This part closes one end of a vibration motor and carries a shaft bearing; 6,000 a year. Take z = 0 where it meets the housing, z outward.

The housing end is 94 square with R14 corners and an 85.00 bore. It has M6 threads on a 76 square, and M4 threads at (28.5, 40) and (-28.5, -40). The M6 screws also hold a cover, whose flat flange lies on the shield and whose bore is 83.2. An O-ring 82 x 2 seals the two. The M4 screws hold the shield alone, under that flange.

The bearing, 47 x 14, is pushed in from the motor side into a steel ring, 55 outside and 14 long with a 3 x 1 groove round its middle, at z = -4 to 10. A 20 mm shaft passes through, with 0.15 of end play either way. Unbalance discs of 37.5 radius turn from z = 16.5 outward.

The bearing load is 1.4 kN and turns with the shaft.

The steel ring has to be locked in for good, so the shield is aluminium A356, gravity die cast round it. The metal fills the ring's groove. Spigot and bearing seat are then turned in one chucking, so they run true to each other.

The spigot is 84.97 x 4, which leaves 0.03 in the housing's bore and carries the 1.4 kN at under 6 MPa. The plate is 8 thick. Outside it a rim of 82.6 diameter, 4 high, stretches the O-ring slightly and holds it in place.

The hub is 63 across, so nearly 4 of aluminium surrounds the steel ring. It ends at z = 14, which is 2.5 short of the discs, or 2.35 with end play. The outer ring rests on a shoulder. A relief of 41 diameter, 1 deep, keeps the turning inner ring free. The shaft hole is 22. The M4 heads are countersunk 0.2 below the face, so the cover lies flat.

CAD program (FreeCAD, mm):

```python
"""End shield."""

from math import radians, tan

import FreeCAD as App
import Part
from FreeCAD import Vector

SQUARE, CORNER_R = 94, 14
EDGE_R = 1.5
DRAFT = 2
BORE_D = 85
COVER_SCREW_PITCH = 76
SHIELD_SCREWS = [(28.5, 40), (-28.5, -40)]
SHIELD_T = 8
SPIGOT_H, SPIGOT_D, SPIGOT_WALL = 4, BORE_D - 0.03, 5
RING_D, RING_H = 82.6, 4  # seat of the O-ring 82 x 2
HUB_D, HUB_H, SHAFT_HOLE_D, WEB_Z, WEB_T = 63, 6, 22, 1, 6
BEARING_W = 14
LINER_D, LINER_GROOVE_W, LINER_GROOVE_H = 55, 3, 1  # a knurled steel seat, cast in, keeps the bearing's outer ring tight when hot
RELIEF_D, RELIEF_H = 41, 1  # clears the inner ring
CHAMFER = 0.5
CLEARANCE = {4: 4.5, 6: 6.6}
SUNK_HEAD_D, SUNK_BY = {4: 8.96, 6: 13.44}, 0.2  # ISO 10642

ORIGIN, UP, DOWN = Vector(0, 0, 0), Vector(0, 0, 1), Vector(0, 0, -1)


def slope(angle):
    return tan(radians(angle))


def drafted_plate():
    """The square plate, with drafted sides and round corners."""
    half, inset = SQUARE / 2, SHIELD_T * slope(DRAFT)
    straight = half - CORNER_R
    profile = Part.makePolygon([
        Vector(-half, -straight, 0),
        Vector(half, -straight, 0),
        Vector(half - inset, -straight, SHIELD_T),
        Vector(-half + inset, -straight, SHIELD_T),
        Vector(-half, -straight, 0),
    ])
    slab = Part.Face(profile).extrude(Vector(0, 2 * straight, 0))
    corner = Part.makeCone(CORNER_R, CORNER_R - inset, SHIELD_T, Vector(straight, straight, 0), UP, 90)
    corners = [corner.rotated(ORIGIN, UP, angle) for angle in (0, 90, 180, 270)]
    return slab.multiFuse([slab.rotated(ORIGIN, UP, 90), *corners]).removeSplitter()


def shield_casting():
    """The shield's body. z = 0 meets the housing."""
    lean, top = slope(2 * DRAFT), SHIELD_T + HUB_H
    plate = drafted_plate().cut(Part.makeCylinder(RING_D / 2 - 1, SHIELD_T + 2, Vector(0, 0, -1)))
    hub, inner, low, high = HUB_D / 2, SPIGOT_D / 2 - SPIGOT_WALL, -SPIGOT_H, SHIELD_T + RING_H
    web = [(hub, WEB_Z), (inner, WEB_Z), (inner, WEB_Z + WEB_T), (hub, WEB_Z + WEB_T)]
    points = [
        (0, low),
        (hub - (WEB_Z - low) * lean, low),
        *web[:2],
        (inner + (WEB_Z - low) * lean, low),
        (SPIGOT_D / 2 - CHAMFER, low),
        (SPIGOT_D / 2, low + CHAMFER),
        (SPIGOT_D / 2, 0),
        (RING_D / 2, SHIELD_T),
        (RING_D / 2, high - CHAMFER),
        (RING_D / 2 - CHAMFER, high),
        (inner + (high - WEB_Z - WEB_T) * lean, high),
        *web[2:],
        (hub - (top - WEB_Z - WEB_T) * lean, top),
        (0, top),
    ]
    section = Part.Face(Part.makePolygon([Vector(x, 0, z) for x, z in [*points, points[0]]]))
    core = section.revolve(ORIGIN, UP, 360)
    web_edges = [
        edge
        for edge in core.Edges
        if isinstance(edge.Curve, Part.Circle) and WEB_Z - 0.5 < edge.Curve.Center.z < WEB_Z + WEB_T + 0.5
    ]
    return plate.fuse(core.makeFillet(EDGE_R, web_edges)).removeSplitter()


def liner_form():
    """The liner's outside, from its mouth at z = 0."""
    groove_at = Vector(0, 0, (BEARING_W - LINER_GROOVE_W) / 2)
    groove = Part.makeCylinder(LINER_D / 2 + 1, LINER_GROOVE_W, groove_at).cut(
        Part.makeCylinder(LINER_D / 2 - LINER_GROOVE_H, LINER_GROOVE_W, groove_at)
    )
    return Part.makeCylinder(LINER_D / 2, BEARING_W).cut(groove)


relief = Part.makeCylinder(RELIEF_D / 2, BEARING_W + RELIEF_H, Vector(0, 0, -SPIGOT_H))
shaft_hole = Part.makeCylinder(SHAFT_HOLE_D / 2, SPIGOT_H + SHIELD_T + HUB_H + 2, Vector(0, 0, -SPIGOT_H - 1))

screw_holes = []
for x in (-COVER_SCREW_PITCH / 2, COVER_SCREW_PITCH / 2):
    for y in (-COVER_SCREW_PITCH / 2, COVER_SCREW_PITCH / 2):
        screw_holes.append(Part.makeCylinder(CLEARANCE[6] / 2, SHIELD_T + 1, Vector(x, y, SHIELD_T), DOWN))

sunk_r = SUNK_HEAD_D[4] / 2 + SUNK_BY
for x, y in SHIELD_SCREWS:
    head_at = Vector(x, y, SHIELD_T)
    hole = Part.makeCylinder(CLEARANCE[4] / 2, SHIELD_T + 1, head_at, DOWN)
    screw_holes.append(hole.fuse(Part.makeCone(sunk_r, 0, sunk_r, head_at, DOWN)))

result = (
    shield_casting()
    .cut(liner_form().translated(Vector(0, 0, -SPIGOT_H)))
    .cut(relief)
    .cut(shaft_hole)
    .cut(screw_holes)
    .removeSplitter()
)
Part.show(result)
```
